Hangs the turn motor under the lift carriage of a wafer robot, with its belt running between motor and carriage.

- Datum: turn axis (x outward to the motor) and the underside of the carriage's shelf.
- Shelf: four M5 threads at x = 44.3 and 80.3, y = ±37.5.
- Motor: axis at x = 62.3, flange face 39.5 below the shelf, shaft up. Flange 60 square, spigot 50 × 3, four M5 screws on a 70 circle, from below. The pulley, 41 over its flanges, is already on the shaft.
- The belt's middle is 19 below the shelf. The belt leaves toward the turn axis and is about 50 wide over both runs.
- The motor must shift 2 either way to tension it.
- A reducer 90 in diameter stands on the turn axis and reaches 11.5 below the shelf.
- Room: x up to 97, y within ±45.
- Peak belt pull 98 N; motor 0.9 kg.
- 300 a year.

The belt has to pass between the motor's face and the shelf, so the mount is a channel: a floor for the motor and two legs up to the shelf. I mill it in one piece from 6061-T6, 60 × 87 × 39.5. One piece keeps the motor square to the shelf without any joint to align.

The channel is 63 wide and passes pulley and belt. Each leg is 12 thick and holds two slots, 5.5 wide, that run its full height. They give the 2 of travel either way, and long screws reach the shelf from below.

The floor is 8 thick, enough for the motor's M5 threads. Its 50 bore centres the spigot and lets the 41 pulley through.

Slid fully inward, plain legs would strike the reducer. Their inner edges are therefore cut back by 4 over the top 14, which leaves 1.5 of clearance there.

The model, in build123d:

```python
"""Turn motor mount. It slides to tighten the belt; its legs are cut back beside the reducer.

The origin is on the motor's axis at its flange face, 62.3 out from the turn axis and 39.5 below the shelf; x points outward and z up.
"""

import math
from types import SimpleNamespace
from build123d import *

UP, DOWN = 1, -1
CENTRE = [(0, 0)]


def polar(radius, angle, about=(0, 0)):
    return about[0] + radius * math.cos(math.radians(angle)), about[1] + radius * math.sin(math.radians(angle))


def circle_of(diameter, count, start=0, about=(0, 0)):
    return [polar(diameter / 2, start + 360 * k / count, about) for k in range(count)]


def grid(xs, ys):
    return [(x, y) for x in xs for y in ys]


def pair(offset, middle=0):
    return middle - offset, middle + offset


CLEAR = {2.5: 2.9, 3: 3.4, 4: 4.5, 5: 5.5, 6: 6.6}
LEAD_IN = 0.5  # chamfer on bores and spigots
SERVO_200 = SimpleNamespace(square=60, bolts=70, hole=5.5, screw=5, spigot=50, rise=3, flange=7.5, shaft=14, out=30, key=5, length=80, encoder=56, amps=1.6)
SHELF_THICK = 16
TURN_MOTOR_Z = -55.5
TURN_MOUNT = SimpleNamespace(length=60, width=87, gap=63, floor=8, slide=2, relief=(4, 14))
TURN_MOUNT_SCREWS = grid(pair(18), pair(37.5))


def rod(d, z0, z1, at=CENTRE, on=Plane.XY, mode=Mode.ADD):
    """Cylinders between two levels of the plane `on`."""
    with Locations(*[on.location * Pos(x, y, (z0 + z1) / 2) for x, y in at]):
        Cylinder(d / 2, abs(z1 - z0), mode=mode)


def bore(d, z0, z1, at=CENTRE, on=Plane.XY):
    rod(d, z0, z1, at, on, Mode.SUBTRACT)


def lead_in(d, mouth, way, at=CENTRE, on=Plane.XY):
    """Chamfers the mouth of a bore that runs `way` from it."""
    with Locations(*places(at, mouth, way, on)):
        Cone(d / 2, d / 2 + LEAD_IN, LEAD_IN, align=(Align.CENTER, Align.CENTER, Align.MAX), mode=Mode.SUBTRACT)


def places(at, z, way=DOWN, on=Plane.XY):
    """Where screws stand: heads at level z, shanks pointing `way`."""
    return [on.location * Pos(x, y, z) * Rot(180 * (way == UP), 0, 0) for x, y in at]


def slab(face, z0, z1, on=Plane.XY, mode=Mode.ADD):
    """A flat outline extruded between two levels of the plane `on`."""
    extrude(on.offset(min(z0, z1)).location * face, amount=abs(z1 - z0), dir=on.z_dir, mode=mode)


def pocket(face, z0, z1, on=Plane.XY):
    slab(face, z0, z1, on, Mode.SUBTRACT)


def joined(bends):
    """A face from corners, each one point or the three points of an arc, with straight lines between."""
    edges = []
    for bend, following in zip(bends, bends[1:] + bends[:1]):
        if len(bend) == 3:
            edges.append(Edge.make_three_point_arc(*bend))
        if (Vector(bend[-1]) - Vector(following[0])).length > 1e-6:
            edges.append(Edge.make_line(bend[-1], following[0]))
    return Face(Wire(edges))


def outline(*corners):
    """A polygon through (x, y) or (x, y, corner radius)."""
    bends = []
    for k, corner in enumerate(corners):
        here = Vector(corner[:2])
        if len(corner) == 2 or not corner[2]:
            bends.append([here])
            continue
        back, ahead = ((Vector(corners[(k + step) % len(corners)][:2]) - here).normalized() for step in (-1, 1))
        half = math.acos(back.dot(ahead)) / 2
        run, bulge = corner[2] / math.tan(half), corner[2] / math.sin(half) - corner[2]
        bends.append([here + back * run, here + (back + ahead).normalized() * bulge, here + ahead * run])
    return joined(bends)


def oblong(xs, ys, radius=0):
    return outline((xs[0], ys[0], radius), (xs[1], ys[0], radius), (xs[1], ys[1], radius), (xs[0], ys[1], radius))


def wraps(wheels):
    """A band runs anticlockwise round wheels (x, y, radius; negative for one outside it): the angle at which it meets each, and its wrap."""
    leaves = [math.degrees(math.atan2(b[1] - a[1], b[0] - a[0]) - math.acos((a[2] - b[2]) / math.dist(a[:2], b[:2]))) for a, b in zip(wheels, wheels[1:] + wheels[:1])]
    return [(leaves[k - 1], (leaves[k] - leaves[k - 1]) % math.copysign(360, wheel[2])) for k, wheel in enumerate(wheels)]


def hull(*wheels):
    return joined([[polar(r, meets + wrap * f, (x, y)) for f in (0, 0.5, 1)] for (x, y, r), (meets, wrap) in zip(wheels, wraps(wheels))])


def slot(a, b, width):
    return hull((*a, width / 2), (*b, width / 2))


def turn_mount_slots():
    return [slot(*grid(pair(TURN_MOUNT.slide, x), [y]), CLEAR[5]) for x, y in TURN_MOUNT_SCREWS]


m, high, (back, down) = TURN_MOUNT, -SHELF_THICK - TURN_MOTOR_Z, TURN_MOUNT.relief
with BuildPart() as mount:
    slab(oblong(pair(m.length / 2), pair(m.width / 2)), 0, high)
    pocket(oblong(pair(m.length / 2), pair(m.gap / 2)), m.floor, high)
    pocket(oblong((-m.length / 2, back - m.length / 2), pair(m.width / 2)), high - down, high)
    bore(SERVO_200.spigot, 0, m.floor)
    lead_in(SERVO_200.spigot, 0, UP)
    bore(SERVO_200.screw, 0, m.floor, circle_of(SERVO_200.bolts, 4, 45))
    for opening in turn_mount_slots():
        pocket(opening, 0, high)

result = mount.part
```
